Under the wind cover of a fibre splicer, behind the rear electrode, a small hood fills the opening in the cover's back wall. Datum: the deck's top below the middle of the joint; x forward, y along the fibre, z up, in mm.

- The cover's opening is an arch 17.6 wide at the deck and 14.1 high, with round shoulders of radius 8. The cover lifts away about an axis at x 50.5, z 11.5, and must not rub.
- The sleeve heater's wall stands behind, at x -40.
- The rear electrode ends at x -22, z 5. It is 3.4 across and carries up to 4 kV; bare metal must stay 4 away. Its cap reaches x -22.5.
- M2.5 screws from above at (-29.5, ±12.5) also pull the deck onto the mechanism below, so they need a firm seat.
- Quantity: 2,000 a year.

The hood comes within 1.7 mm of the electrode's end. Metal would break the 4 mm rule there, so it is injection moulded in PC-ABS, of a flame-retardant V-0 grade because 4 kV is so near.

A low body, 10.5 x 34.4 mm and 7.5 mm high, spans the two screws. Their heads sit in wells on 2 mm of plastic, well to the side of the electrode.

At the back an arch 16.4 mm wide and 13 mm high stands in the cover's opening. It leaves 0.6 mm at each side and 1.1 mm above, which is little for the wind but enough for the cover to lift off without rubbing.

Body and arch are cored out from below, and the upright faces are drafted. The walls still run from 1.2 to 4 mm: they are thickest between the top's hollow and the screw wells, and may sink a little there. The arch's core follows the arch's outline 1.5 mm inside it, up to 11.5 mm above the deck. A plain square core, 9 mm high, would leave the crown solid, 4 mm high and 4.2 mm deep, and it would sink as it cools. The top has a round hollow with two small ribs and a 2 mm hole. The hole drains the hollow into the body's core, which the deck shuts below, so without a way out water would stay there. A notch at the deck, 4 mm wide and 2 mm high, runs through the two walls behind that core and lets it out at the back of the arch. One of 2 x 1 mm would be tighter than the hole, and grit that passes the hole could clog it. Air can come in the same way, but the hole's 3 mm² adds only a tenth to the 30 mm² of gap round the arch. Surface tension can hold some drops in the hole and on the level deck until they dry.

CAD program (FreeCAD, mm):

```python
"""Rear hood. The deck's top, the brief's z 0, is at z 87.5 here; x and y are the brief's."""

from math import radians, tan

import FreeCAD as App
import Part
from FreeCAD import Vector

DRAFT = 1
DECK_Z = 87.5
HOOD_X, HOOD_Y, HOOD_SCREW_Z = 29.5, 12.5, 89.5
REAR_HOOD_TOP = 95
ARCH_TOP = 100.5

screws = [(-HOOD_X, -HOOD_Y), (-HOOD_X, HOOD_Y)]  # left, right, seen from the splicer's front


def outline(x, length, width, radius, z):
    """Rectangle centred on (x, 0) at height z, with its corners rounded if radius > 0."""
    a, b = length / 2 - radius, width / 2 - radius
    if radius == 0:
        return Part.makePolygon([
            Vector(x + a, b, z), Vector(x - a, b, z),
            Vector(x - a, -b, z), Vector(x + a, -b, z), Vector(x + a, b, z),
        ])
    up = Vector(0, 0, 1)
    r = radius
    return Part.Wire([
        Part.makeCircle(r, Vector(x + a, b, z), up, 0, 90),
        Part.makeLine(Vector(x + a, b + r, z), Vector(x - a, b + r, z)),
        Part.makeCircle(r, Vector(x - a, b, z), up, 90, 180),
        Part.makeLine(Vector(x - a - r, b, z), Vector(x - a - r, -b, z)),
        Part.makeCircle(r, Vector(x - a, -b, z), up, 180, 270),
        Part.makeLine(Vector(x - a, -b - r, z), Vector(x + a, -b - r, z)),
        Part.makeCircle(r, Vector(x + a, -b, z), up, 270, 360),
        Part.makeLine(Vector(x + a + r, -b, z), Vector(x + a + r, b, z)),
    ])


def drafted_block(x, length, width, height, radius=0):
    """Block that stands on the deck and narrows upwards by DRAFT on every side."""
    inset = height * tan(radians(DRAFT))
    bottom = outline(x, length, width, radius, DECK_Z)
    top = outline(
        x, length - 2 * inset, width - 2 * inset, radius - inset if radius else 0, DECK_Z + height
    )
    return Part.makeLoft([bottom, top], True, True)


def arch_block(x, length, bottom_y, top_y, top_z, radius):
    """Arch profile extruded along x, with its two upper edges rounded."""
    profile = Part.makePolygon([
        Vector(x, -bottom_y, DECK_Z), Vector(x, bottom_y, DECK_Z),
        Vector(x, top_y, top_z), Vector(x, -top_y, top_z), Vector(x, -bottom_y, DECK_Z),
    ])
    block = Part.Face(profile).extrude(Vector(length, 0, 0))
    edges = [
        e for e in block.Edges
        if e.BoundBox.ZMin > top_z - 0.01 and e.BoundBox.XLength > length / 2
    ]
    return block.makeFillet(radius, edges)


hood = drafted_block(-28.95, 10.5, 34.4, REAR_HOOD_TOP - DECK_Z, 2.5)

# arch
lean = (ARCH_TOP - DECK_Z) * tan(radians(DRAFT))
arch_side = Part.Face(Part.makePolygon([
    Vector(-37.6, -10, DECK_Z), Vector(-33, -10, DECK_Z),
    Vector(-33 - lean, -10, ARCH_TOP), Vector(-37.6 + lean, -10, ARCH_TOP),
    Vector(-37.6, -10, DECK_Z),
])).extrude(Vector(0, 20, 0))
arch = arch_block(-37.6, 4.6, 8.2, 8, ARCH_TOP, 7.5).common(arch_side)
hood = hood.fuse(arch).removeSplitter()

# rear hood room
room = drafted_block(-28.95, 7.3, 15.6, 91 - DECK_Z, 1)
# the arch's outline, 1.5 inside it, so that the crown doesn't sink
arch_room = arch_block(-37, 4, 6.7, 6.5, ARCH_TOP - 1.5, 6).common(
    drafted_block(-35.2, 2, 14, 12)
)
hood = hood.cut(room).cut(arch_room)

# bowl
bowl = Part.makeCylinder(17 / 2, 10, Vector(-33, 0, 101), Vector(1, 0, 0))
hood = hood.cut(bowl)

ribs = [
    Part.makeBox(9, 0.9, 1.7, Vector(x - 9 / 2, y - 0.9 / 2, 92))
    for x, y in [(-28.7, -2.6), (-28.7, 2.6)]
]
hood = hood.multiFuse(ribs).removeSplitter()

drain = Part.makeCylinder(2 / 2, 5, Vector(-29, 0, 90))
# the water's way out: a notch at the deck, through both walls behind the room
drain_notch = drafted_block(-35, 6, 4, 2)
hood = hood.cut(drain).cut(drain_notch)

# screw wells
well_depth = REAR_HOOD_TOP - HOOD_SCREW_Z
for x, y in screws:
    well = Part.makeCone(
        5.7 / 2,
        5.7 / 2 - well_depth * tan(radians(DRAFT)),
        well_depth,
        Vector(x, y, REAR_HOOD_TOP),
        Vector(0, 0, -1),
    )
    screw_hole = Part.makeCylinder(2.9 / 2, HOOD_SCREW_Z - DECK_Z, Vector(x, y, DECK_Z))
    hood = hood.cut(well).cut(screw_hole)

result = hood.removeSplitter()
Part.show(result)
```
